This cover wraps the mounting of a spring balancer and lines up its two blocks. Datum is the column's axis at the top of the bridge below, x forwards, z up. Both blocks are 60 mm wide with a 30 mm nose radius centred at x -15: the lower spans z 11 to 36 and ends at x -51, the upper spans z 170 to 195 and ends at x -93. Each has M4 threads in its +y side at x -43 and -25, at z 19 and 182.5. The distance between the blocks varies by up to 2 mm either way. On the -y side a 13 mm bolt head at x -75, z 187, sunk 0.5 mm under the block's face, must stay reachable, and the balancer's 40 mm hub stands out at x -119, z 96. It goes on from the front; 150 a year.

The upper block can turn on its column until something aligns it with the lower one. A flat cheek screwed to both does that, so the cover is also the aligning part. It is laser cut from 2 mm 5052-H32 sheet, which takes the bend well, rolled to a U of 30.3 mm inner radius and powder coated. The 0.3 mm a side lets it slide over the blocks. 2 mm is a stock size in aluminium, and the thickness lies on the outside, where it takes nothing from the fit on the blocks.

The upper screw holes are round, 4.8 mm. The lower two are upright slots 9 mm long, which give 2.1 mm each way for the blocks' spacing. All four are on one cheek, so that this cheek is drawn flat on both blocks.

The cheeks end at x -60 low down, 39 mm short of the hub, and run back to x -116 at the top to cover the upper block. A 15.5 mm window in the near cheek lets the bolt and its key through.

The part in CadQuery (millimetres):

```python
"""Holder shell. X = 0 is the centre of its round nose and Z = 0 its lower edge: x -15 and z 8 from the brief's datum.

NOSE_X, HANGER_X, SHELL_Z, HEAD_Z, HANGER_Z and SHELL_FOOT_Z are places in the whole stand, where that datum is at X 75, Z 811.
"""

import cadquery as cq

NOSE_X, NOSE_R = 60, 30
SHELL_T, SHELL_PLAY, SHELL_Z, SHELL_H = 2, 0.3, 819, 190
SHELL_HOLE = 4.8  # ISO 273 coarse for M4
SHELL_SLOT = 9  # the two lower holes are slots, for the height at which the bridge is clamped
SHELL_REAR = -45
CHEEK = [(0, 0, 0), (SHELL_REAR, 0, 4), (SHELL_REAR, 141, 8), (-101, 170, 7), (-101, 182, 5), (-62, SHELL_H, 40), (0, SHELL_H, 0)]  # x, z, corner radius
HEAD_Z = 981
HEAD_T = 25
HANGER_X, HANGER_Z = 0, 998
HANGER_WINDOW = 15.5
SHELL_SCREW_X = (-28, -10)
SHELL_FOOT_Z = 830


def rounded_prism(corners, depth):
    """A prism along Y, depth to each side, from (x, z, corner radius) points."""
    prism = cq.Workplane("XZ").polyline([c[:2] for c in corners]).close().extrude(depth, both=True)
    for x, z, radius in corners:
        if radius:
            prism = prism.edges("|Y").edges(cq.selectors.NearestToPointSelector((x, 0, z))).fillet(radius)
    return prism


SHELL_HEAD_Z = HEAD_Z + HEAD_T / 2

inner = NOSE_R + SHELL_PLAY
outer = inner + SHELL_T
rear = min(x for x, _, _ in CHEEK)

# A half round at X = 0, and straight sides back to rear
shell = (
    cq.Workplane("XY")
    .moveTo(rear, outer)
    .lineTo(0, outer)
    .threePointArc((outer, 0), (0, -outer))
    .lineTo(rear, -outer)
    .lineTo(rear, -inner)
    .lineTo(0, -inner)
    .threePointArc((inner, 0), (0, inner))
    .lineTo(rear, inner)
    .close()
    .extrude(SHELL_H)
)

nose = cq.Workplane("XZ").rect(2 * outer, SHELL_H, centered=False).extrude(2 * outer, both=True)
shell = shell.intersect(rounded_prism(CHEEK, 2 * outer).union(nose))

window = (
    cq.Workplane("XZ", origin=(0, -inner, 0))
    .moveTo(HANGER_X - NOSE_X, HANGER_Z - SHELL_Z)
    .circle(HANGER_WINDOW / 2)
    .extrude(SHELL_T)
)
holes = (
    cq.Workplane("XZ", origin=(0, outer, 0))
    .pushPoints([(x, SHELL_HEAD_Z - SHELL_Z) for x in SHELL_SCREW_X])
    .circle(SHELL_HOLE / 2)
    .extrude(SHELL_T)
)
slots = (
    cq.Workplane("XZ", origin=(0, outer, 0))
    .pushPoints([(x, SHELL_FOOT_Z - SHELL_Z) for x in SHELL_SCREW_X])
    .slot2D(SHELL_SLOT, SHELL_HOLE, 90)
    .extrude(SHELL_T)
)

result = shell.cut(window).cut(holes).cut(slots)
```
